- Connects the top of a landing leg to a horizontal rail above it on a spray drone.
- All sizes are from the rail's axis, at the leg's centre line. The rail is 20 mm square with two horizontal 4.5 mm cross holes, 11 mm either side of the leg, for M4 × 30 screws.
- The leg is a 22 mm tube that hangs straight down. Its top is 14 mm below the rail's axis, and a 5.2 mm cross hole, parallel to the rail's, is 36 mm below it. A sleeve nut 5 mm across goes through there.
- Another fitting occupies the leg from 52 mm below the axis and braces it sideways.
- Landing on one side pushes the leg up with 350 N; in flight the hung load pulls it down with up to 120 N.
- Legs get bent in rental use and are changed at the depot.
- Outdoors, wet, chemicals. 1,200 a year.

The larger load is the push of landing, so the leg's top bears on a solid 4 mm floor right under the rail. The cross bolt then only has to hold the 120 N that hangs in flight, and taking it out frees the leg's top.

Above the floor is an open channel, 20.2 mm wide and 36 mm long, which the rail drops into. The inner cheek is tapped M4 in its 4.9 mm thickness; the outer one has a slot, 26.5 × 4.5 mm, for both screws.

Below is a round socket, 26 mm outside with a 22.2 mm bore. It is 38 mm long and so uses all the leg down to the next fitting; a long socket lowers the side forces of a leg that is levered. Its mouth is chamfered by 0.4 mm for the tube.

It is milled from 6061-T6, channel from above, socket from below and slot from the outer side, then drilled and tapped in a jig and anodised.

The model, in FreeCAD:

```python
"""Leg mount. Its origin is the leg's top; the rail lies along X, and +Y is outward."""

import FreeCAD as App
import Part
from FreeCAD import Vector

M4 = 4
M4_FREE = 4.5
LEAD_IN = 0.4
RAIL = 20
FORK_W, FORK_OUT = RAIL + 0.2, 15  # between the cheeks, and from the rail's middle to their outsides
LEG_SCREW = 11
LEG_D = 22
MOUNT_L, MOUNT_FLOOR, MOUNT_D, MOUNT_DEPTH, MOUNT_BOLT = 36, 4, 26, 38, 22
FIT = 0.2  # a tube's play in its socket
POST_NUT_D = 5


def turned(profile):
    """A body of revolution about Z from (place along the axis, diameter) points."""
    corners = [Vector(d / 2, 0, at) for at, d in profile]
    section = Part.Face(Part.makePolygon(corners + corners[:1]))
    return section.revolve(Vector(0, 0, 0), Vector(0, 0, 1), 360)


rail_z = MOUNT_FLOOR + RAIL / 2
mount = Part.makeBox(MOUNT_L, 2 * FORK_OUT, MOUNT_FLOOR + RAIL, Vector(-MOUNT_L / 2, -FORK_OUT, 0))
mount = mount.cut(Part.makeBox(MOUNT_L, FORK_W, RAIL, Vector(-MOUNT_L / 2, -FORK_W / 2, MOUNT_FLOOR)))
socket = turned([(0, LEG_D + FIT), (LEAD_IN - MOUNT_DEPTH, LEG_D + FIT), (-MOUNT_DEPTH, LEG_D + FIT + 2 * LEAD_IN),
                 (-MOUNT_DEPTH, MOUNT_D), (0, MOUNT_D)])
mount = mount.fuse(socket).removeSplitter()

r = M4_FREE / 2
low_left, low_right = Vector(-LEG_SCREW, 0, rail_z - r), Vector(LEG_SCREW, 0, rail_z - r)
top_left, top_right = Vector(-LEG_SCREW, 0, rail_z + r), Vector(LEG_SCREW, 0, rail_z + r)
slot = Part.Wire([
    Part.LineSegment(low_left, low_right).toShape(),
    Part.Arc(low_right, Vector(LEG_SCREW + r, 0, rail_z), top_right).toShape(),
    Part.LineSegment(top_right, top_left).toShape(),
    Part.Arc(top_left, Vector(-LEG_SCREW - r, 0, rail_z), low_left).toShape(),
])
mount = mount.cut(Part.Face(slot).extrude(Vector(0, RAIL, 0)))

for x in (-LEG_SCREW, LEG_SCREW):
    mount = mount.cut(Part.makeCylinder(M4 / 2, RAIL, Vector(x, 0, rail_z), Vector(0, -1, 0)))
mount = mount.cut(Part.makeCylinder((POST_NUT_D + FIT) / 2, 2 * MOUNT_D,
                                    Vector(0, -MOUNT_D, -MOUNT_BOLT), Vector(0, 1, 0)))

result = mount
Part.show(result)
```
